One gearmotor turns both turrets of a punch press through an upright shaft with two chain sprockets. Heights are from the top of the frame's deck.

- Bottom: ball bearing 6208 (bore 40, 18 wide) at −18 to 0 mm.
- Two bought sprockets, bore 50 mm, each with a key 14 x 9 x 36. They fill 65 to 108 and 642 to 685 mm, with keys centred at 86 and 664 mm and chains at 100 and 650 mm.
- Top: the gearbox's face is at 825 mm. Its 40 mm shaft hangs down to 728 mm, with a 12 x 8 key from 731 to 794 mm. Its spigot ends at 813 mm, in a 130 mm hole. There is no other upper bearing.
- Peak torque is 2,000/3 = 667 N·m. In the worst case one chain takes it all and pulls with 8.6 kN.
- Both turrets must stay in step.
- 60 a year.

Because one shaft carries both sprockets, the turrets can't lose step. It is turned from C45 and ground.

The upper end is a socket that slips over the gearbox's shaft, so the gearbox's own bearing holds it and no coupling is needed. The socket is 40 mm wide and 80 mm deep in a 70 mm head. That leaves 10 mm of wall outside its keyway, which is sunk because the hole is blind.

Below the head the shaft is 49.98 mm thick, so both sprockets slide on from below. The upper one stops against the head at 685 mm. At the deck the shaft steps down to 40 mm for the bearing.

The worst bending is at the upper chain, 175 mm below the gearbox: at most 8.6·175 = 1.5 kN·m. Beside the key seat a core of 44.5 mm remains, which then sees about 174 N/mm². The torque adds 39 N/mm² of shear there. C45 carries both.

The model, in FreeCAD:

```python
"""Countershaft. z runs up from the floor; the top of the deck is at z = 555."""

import math

import FreeCAD as App
import Part
from FreeCAD import Vector

UP = Vector(0, 0, 1)
BACK = Vector(0, 1, 0)


def span(size, middle=0):
    return (middle - size / 2, middle + size / 2)


CENTRE_HOLE, SINKER_R = 4, 2
KEYS = {18: (6, 6, 3.5), 20: (6, 6, 3.5), 22: (6, 6, 3.5), 30: (8, 7, 4), 35: (10, 8, 5), 38: (10, 8, 5), 40: (12, 8, 5), 50: (14, 9, 5.5)}  # DIN 6885: width, height, depth in the shaft
WORK_Z = 950  # top of the dies
DECK_Z = (505, 555)
CROWN_Z = (1305, 1355)
UPPER_DISC_Z = (30, 120)
LOWER_DISC_Z = (-160, -70)
CHAIN_Z = 135
COUNTERSHAFT_SOCKET = (40, 80)
SPROCKET_HUB_Z = (CHAIN_Z + 8, 170)
SPROCKET_KEY = (149, 36)
SPROCKET_BORE = 50
WHEEL_PLAY = 0.02
SEAT_PRESS = 0.016


def turned(points):
    """A profile of (diameter, z) revolved about z."""
    profile = [Vector(d / 2, 0, z) for d, z in points]
    face = Part.Face(Part.makePolygon(profile + profile[:1]))
    return face.revolve(Vector(0, 0, 0), UP, 360)


def shaft(start, *steps, lead=1):
    """Steps of (diameter, up to z) from start upward, with a lead-in at both ends."""
    points, z = [], start
    for d, to in steps:
        points += [(d, z), (d, to)]
        z = to
    first, last = steps[0][0], steps[-1][0]
    return turned([(0, start), (first - 2 * lead, start), (first, start + lead), *points[1:-1], (last, z - lead), (last - 2 * lead, z), (0, z)])


def centre_hole(z):
    """For the tailstock, 60 degrees, in the lower end."""
    return Part.makeCone(CENTRE_HOLE / 2, 0, CENTRE_HOLE * math.cos(math.pi / 6), Vector(0, 0, z))


def key_seat(d, z):
    """The round-ended pocket of a parallel key on +y of a shaft."""
    width, height, depth = KEYS[d]
    r = width / 2
    y = d / 2 - depth
    low, high = z[0] + r, z[1] - r
    section = Part.Wire([
        Part.LineSegment(Vector(r, y, low), Vector(r, y, high)).toShape(),
        Part.Arc(Vector(r, y, high), Vector(0, y, z[1]), Vector(-r, y, high)).toShape(),
        Part.LineSegment(Vector(-r, y, high), Vector(-r, y, low)).toShape(),
        Part.Arc(Vector(-r, y, low), Vector(0, y, z[0]), Vector(r, y, low)).toShape(),
    ])
    return Part.Face(section).extrude(BACK * height)


def sunk_keyway(d, length, z):
    """Its round corners lie beyond the key."""
    width, height, depth = KEYS[d]
    far = d / 2 - depth + height + SINKER_R  # deeper than DIN 6885
    keyway = Part.makeBox(width, far, length, Vector(-width / 2, 0, z))
    outer = [e for e in keyway.Edges
             if abs(e.CenterOfMass.y - far) < 1e-6 and abs(abs(e.CenterOfMass.x) - width / 2) < 1e-6]
    return keyway.makeFillet(SINKER_R, outer)


def shaft_socket(d, depth, top):
    bore = Part.makeCylinder(d / 2, depth, Vector(0, 0, top - depth))
    return bore.fuse(sunk_keyway(d, depth, top - depth)).removeSplitter()


def drive_shaft_z(z):
    """The heights on a drive shaft that lie z beyond the lower and the upper turret's hub face."""
    return [WORK_Z + LOWER_DISC_Z[0] - z, WORK_Z + UPPER_DISC_Z[1] + z]


top = CROWN_Z[1] + 5
part = shaft(DECK_Z[1] - 18, (40 + SEAT_PRESS, DECK_Z[1]), (SPROCKET_BORE - WHEEL_PLAY, drive_shaft_z(SPROCKET_HUB_Z[1])[1]), (70, top))
part = part.cut(centre_hole(DECK_Z[1] - 18))
part = part.cut(shaft_socket(*COUNTERSHAFT_SOCKET, top))
for z in drive_shaft_z(SPROCKET_KEY[0]):
    part = part.cut(key_seat(SPROCKET_BORE, span(SPROCKET_KEY[1], z)))

result = part.removeSplitter()
Part.show(result)
```
